An operator with both hands on a robot's handle sets its speed with one thumb. He turns this knob, which sits between the handle post and the end of the grip.

Distances run outward from the post's face:

- Spindle: 11.92 mm in diameter, with a flat 5 mm from its axis; it ends at 17 mm and can be drawn back into the post. It turns 40° each way and springs back.
- Bush collar around the spindle: 22 mm in diameter, up to 3.8 mm.
- Two screw heads: 7.6 mm in diameter, 2.2 mm high, 24 mm from the axis.
- Grip: 33.7 mm in diameter and in line with the spindle; its end plug begins at 28 mm.
- The knob must come off for service.
- Wet gloves, pesticide.
- 200 a year.

The thumb lies on the grip, so the knob has to stand out beyond it. At 62 mm in diameter its rim is 14 mm proud of the tube. Its outer edge is rounded to 16 mm. A thumb in a wet glove slips on smooth acetal, so 24 grooves, 3 mm wide, are milled across the rim and on over the rounding. They are 1 mm deep on the rim, where they leave 1.5 mm of wall round the recess, and up to 1.4 mm deep on the rounding.

It starts 1 mm from the post and is 22 mm high, which leaves 5 mm to the grip's plug. A recess 57 mm wide and 3 mm deep clears the bush collar and both screw heads, and hides them.

The 12 mm bore is blind, 16 mm deep, so the spindle's end is covered. An M5 set screw comes in from the side, 10 mm up, and bears on the flat. It turns the knob with the spindle. For service it is loosened and the spindle drawn back, and the knob slips out past the grip.

I turn it from acetal, which stands the wet and takes the thread directly. For 200 a year a mould would not pay.

The part in CadQuery (millimetres):

```python
"""Throttle knob. z = 0 is its end toward the post, 1 mm from the post's face; z runs outward."""

import cadquery as cq

POST_X = 70
KNOB_D = 62
KNOB_H = 22
KNOB_GAP = 1
SPINDLE_D = 12
SPINDLE_X = 87
KNOB_SCREW = 10
KNOB_RECESS = (57, 3)
GROOVES, GROOVE_W, GROOVE_DEPTH = 24, 3, 1  # grip for a wet glove
GROOVE_END = 20  # from the axis; further in, the ribs between the grooves would get thin


def turned(r, h, radius=16):
    """Revolves the half section r by h, its outer top corner rounded, about z."""
    return (
        cq.Workplane("XZ")
        .lineTo(r, 0)
        .lineTo(r, h - radius)
        .tangentArcPoint((r - radius, h), relative=False)
        .lineTo(0, h)
        .close()
        .revolve(360, (0, 0, 0), (0, 1, 0))
    )


# the first lies over the screw's hole, which is too wide for a rib
grooves = (
    cq.Workplane("XY")
    .polarArray(GROOVE_END, 0, 360, GROOVES)
    .rect(KNOB_D / 2, GROOVE_W, centered=(False, True))
    .extrude(KNOB_H)
    .cut(turned(KNOB_D / 2 - GROOVE_DEPTH, KNOB_H - GROOVE_DEPTH))
)

recess_d, recess_depth = KNOB_RECESS
recess = cq.Workplane("XY").circle(recess_d / 2).extrude(recess_depth)
spindle = cq.Workplane("XY").circle(SPINDLE_D / 2).extrude(SPINDLE_X - POST_X - KNOB_GAP)
screw = cq.Workplane("YZ", origin=(0, 0, KNOB_SCREW)).circle(5 / 2).extrude(KNOB_D)

result = turned(KNOB_D / 2, KNOB_H).cut(grooves).cut(recess).cut(spindle).cut(screw)
```
